A robot's control units sit on one removable shelf above its batteries. x is from the hull's centreline, y aft from the drive axle.

- Room: side plates at x ±193, tail wall at y 800. Above the shelf, the tail's ledge reaches forward to y 768, and the stop button in to x −157 at y 540.
- Rests on posts (M6) at x ±180, y 480 and 760, and on a bulkhead lip (M4) at ±150, 445.
- Battery guides hang below it: M4 at ±86, y 525 and 752.
- Units, M4 from above: controller, 1.1 kg (±107, 335); contactor (−160 / −90, 480); fuses (−62 / 22, 475); converter (50 / 160, 485); switch (53 / 157, 570); computer, 1.1 kg (8 / 162, 690); relay (−172 / −128, 560).
- Boards, M3: x −141 / −49 with y 654 / 726; x −106 / −34 with y 541 / 599.
- Leads rise from below: on each side a 12 mm motor lead at x ±160, y 312, and two 4 mm leads at x ±160 to ±166, y 345 and 356; battery leads at x ±68 to ±102, y 418.
- 3 g jolts, dry. 60 a year.

Everything here is a position in one plane, so a flat laser-cut plate does the job and one program holds all the holes true. I choose 5052-H32, 4 mm thick. That gives 5.7 turns of M4 and 8 of M3, so units and boards screw straight into the plate without loose nuts underneath.

It measures 382 × 525, from y 250 to 775, with 2 mm of play at each side plate for lowering it in. Its rear edge lies 7 under the tail's ledge, so it goes down 20 forward of its place and then slides aft, with the stop button out.

The front reaches 195 beyond the lip's screws and carries the 1.1 kg controller. Controller and plate give about 2 N m per g at the lip. Taken on the 242 mm left beside the lead slots, that is 3 MPa per g, or 9 at 3 g. No front posts are needed.

Leads pass through round-ended slots: 70 × 30 along y for the motors and 70 × 26 across for the batteries. Left sharp from the laser, their edges could chafe a battery lead through to the plate under jolts. So I round them by 0.5 on both faces after cutting, and the leads wear braided polyester sleeves where they pass. Posts get 6.6 clearance holes; lip and guides get 4.5.

CAD program (OpenSCAD, mm):

```openscad
// Electronics tray.

$fn = 96;

HULL_HALF = 205;
WALL = 12;
INNER_HALF = HULL_HALF - WALL;
RIB_YS = [480, 760];
POST_X = 180;
PACK_X = 86;
GUIDE_SCREW_YS = [525, 752];
TRAY_T = 4;
TRAY_Y = [250, 775];
BULKHEAD_SCREW_X = 150;
BULKHEAD_LIP_Y = 445;
TRAY_UNITS = [  // x, y, length, width, height
    [0, 335, 200, 130, 32],   // Motor controller
    [-125, 480, 56, 48, 58],  // Contactor
    [-20, 475, 70, 30, 30],   // Main fuse
    [105, 485, 96, 56, 26],   // Converter
    [105, 570, 90, 60, 28],   // Ethernet switch
    [85, 690, 140, 110, 50],  // Computer
    [-150, 560, 30, 30, 30],  // Axis relay
];
UNIT_EAR = 7;
SAFETY_BOARD = [100, 80];
SAFETY_BOARD_AT = [-95, 690];
AXIS_BOARD = [80, 66];
AXIS_BOARD_AT = [-70, 570];
BOARD_INSET = 4;
CLEAR_4 = 4.5;
CLEAR_6 = 6.6;
SIDES = [-1, 1];
CORNER_R = 8;
RIM_R = 0.5;
eps = 0.01;

function board_holes(size, centre = [0, 0]) =
    [for (x = SIDES, y = SIDES)
        centre + [x * (size[0] / 2 - BOARD_INSET), y * (size[1] / 2 - BOARD_INSET)]];

GUIDE_SCREWS = [for (s = SIDES, y = GUIDE_SCREW_YS) [s * PACK_X, y]];
TRAY_POSTS = [for (y = RIB_YS, s = SIDES) [s * POST_X, y]];
BULKHEAD_SCREWS = [for (s = SIDES) [s * BULKHEAD_SCREW_X, BULKHEAD_LIP_Y]];
UNIT_SCREWS = [for (u = TRAY_UNITS, s = SIDES) [u[0] + s * (u[2] / 2 + UNIT_EAR), u[1]]];
TRAY_BOARD_SCREWS = concat(board_holes(SAFETY_BOARD, SAFETY_BOARD_AT),
                           board_holes(AXIS_BOARD, AXIS_BOARD_AT));

module holes(spots, d) {
    for (p = spots) translate(p) circle(d = d);
}

// Half section of a slot, flared at both faces of the tray
module slot_section(r) {
    polygon(concat(
        [[0, -eps], [r + RIM_R, -eps]],
        [for (i = [0:8]) let (a = 270 - i * 90 / 8)
            [r + RIM_R + RIM_R * cos(a), RIM_R + RIM_R * sin(a)]],
        [for (i = [0:8]) let (a = 180 - i * 90 / 8)
            [r + RIM_R + RIM_R * cos(a), TRAY_T - RIM_R + RIM_R * sin(a)]],
        [[r + RIM_R, TRAY_T + eps], [0, TRAY_T + eps]]
    ));
}

module slot(length, width) {
    span = length - width;
    for (s = SIDES)
        translate([s * span / 2, 0, 0])
            rotate_extrude() slot_section(width / 2);
    rotate([90, 0, 90])
        linear_extrude(height = span, center = true) {
            slot_section(width / 2);
            mirror([1, 0]) slot_section(width / 2);
        }
}

module plate() {
    translate([0, (TRAY_Y[0] + TRAY_Y[1]) / 2])
        offset(r = CORNER_R)
            square([2 * INNER_HALF - 4 - 2 * CORNER_R,
                    TRAY_Y[1] - TRAY_Y[0] - 2 * CORNER_R], center = true);
}

module tray() {
    difference() {
        linear_extrude(height = TRAY_T)
            difference() {
                plate();
                holes(TRAY_POSTS, CLEAR_6);
                holes(concat(BULKHEAD_SCREWS, GUIDE_SCREWS), CLEAR_4);
                holes(UNIT_SCREWS, 4);
                holes(TRAY_BOARD_SCREWS, 3);
            }
        // the slots only are rounded, so that they don't chafe the sleeved leads
        for (s = SIDES) {
            translate([s * PACK_X, 418, 0]) slot(70, 26);  // for the pack leads
            translate([s * 160, 330, 0]) rotate([0, 0, 90]) slot(70, 30);  // for the motor leads
        }
    }
}

tray();
```
